To hold a module, this piece passes through a 46 × 27 mm slot in the module's plate, turns 90° and grips the plate's far side. It sits on a Ø9.96 stem. From the fixed flange of the stem's bush as datum, the stem ends at 12 mm and has a cross hole for a Ø3 × 24 pin at 6 mm; the flange doesn't turn. The plate's far side lies 0.2 mm above the datum when the module is home, but may stand up to 2 mm higher at first and must then be drawn in. The stem gives 4 Nm. The hall is dry, and two pieces are needed a year.

The slot fixes the plan: 44 mm long and 26 mm wide, which leaves 1 mm at each end and 0.5 mm at each side. Once turned, each end overlaps the plate by 8.5 mm.

The underside runs 0.2 mm above the fixed flange. Each leading flank carries a 10° ramp that lifts 2.5 mm over 14.2 mm and draws in a module standing short as the head turns. Both ramps run in to the middle, where the full-depth corner swings at 13 mm and stays 0.5 mm inside the slot's side. If they ended 9.5 mm from the middle, that corner would swing out to √(9.5² + 13²) = 16.1 mm, 2.6 mm past the slot's side, and the head would jam after 3° of turn. The lift allows for the head's end play: when the head rests on the flange, its leading edge lies 2.5 mm above the datum, 0.3 mm above the far side of a plate that stands 2 mm high. A lift of 2 mm would leave the edge 0.2 mm below it. With a friction of 0.15 at a mean radius of 17.5 mm, 4 Nm gives about 4 / (0.0175 × tan 18.5°) = 0.7 kN of pull.

That rubbing calls for 7075, hard anodised. The blank is turned with its bore and a domed top, which helps it find the slot; flats, ramps and pin hole are milled and reamed after. The bore ends 1.5 mm above the stem, so the pin alone sets the height. The pin carries the 4 Nm and that pull together, at about 75 MPa of shear.

CAD program (CadQuery, mm):

```python
"""Latch head. As it turns, its two ramps draw in a module that stands up to 2 mm short.

Z = 0 lies 19 mm below the datum, the fixed flange of the stem's bush.
"""

import math
import cadquery as cq

END_PLAY = 0.2  # at each thrust face of a plain bearing
LEAD_IN = 0.4
HEAD_D = 44
HEAD_W = 26
HEAD_Z = 19
HEAD_TOP = 37
RAMP, RAMP_ANGLE, RAMP_X = 2.5, 10, 0  # under each leading flank of a head: its lift, slope and inner end, at the middle so that no full-depth corner meets the slot's side
STEM_D = 10
HEAD_PIN_Z = 25

r, low, run = HEAD_D / 2, HEAD_Z + END_PLAY, RAMP / math.tan(math.radians(RAMP_ANGLE))

half = (
    cq.Sketch()
    .polygon(
        [
            (STEM_D / 2 + LEAD_IN, low),
            (r - 1.5, low),
            (r, low + 1.5),
            (r, HEAD_TOP - 8),
            (8, HEAD_TOP),
            (0, HEAD_TOP),
            (0, HEAD_TOP - 4.5),
            (STEM_D / 2, HEAD_TOP - 4.5),
            (STEM_D / 2, low + LEAD_IN),
            (STEM_D / 2 + LEAD_IN, low),
        ]
    )
    .vertices(cq.selectors.NearestToPointSelector((r, HEAD_TOP - 8, 0)))
    .fillet(5)
    .reset()
    .vertices(cq.selectors.NearestToPointSelector((8, HEAD_TOP, 0)))
    .fillet(12)
    .reset()
)

part = (
    cq.Workplane("XZ")
    .placeSketch(half)
    .revolve(360, (0, 0, 0), (0, 1, 0))
    .intersect(cq.Workplane("XY").box(2 * HEAD_D, HEAD_W, 3 * HEAD_TOP))
)

for side in (-1, 1):
    ramp = (
        cq.Workplane("YZ", origin=(side * RAMP_X, 0, 0))
        .polyline(
            [
                (side * (HEAD_W / 2 - run), low),
                (side * HEAD_W / 2, low),
                (side * HEAD_W / 2, low + RAMP),
            ]
        )
        .close()
        .extrude(side * (HEAD_D - RAMP_X))
    )
    part = part.cut(ramp)

# Reamed pin hole, with a lead-in at its mouth
pin_plane = cq.Plane(origin=(0, HEAD_W / 2, HEAD_PIN_Z), xDir=(1, 0, 0), normal=(0, 1, 0))
part = (
    part.copyWorkplane(cq.Workplane(pin_plane))
    .pushPoints([(0, 0)])
    .cskHole(3, 3 + LEAD_IN, 90)
)

result = part
```
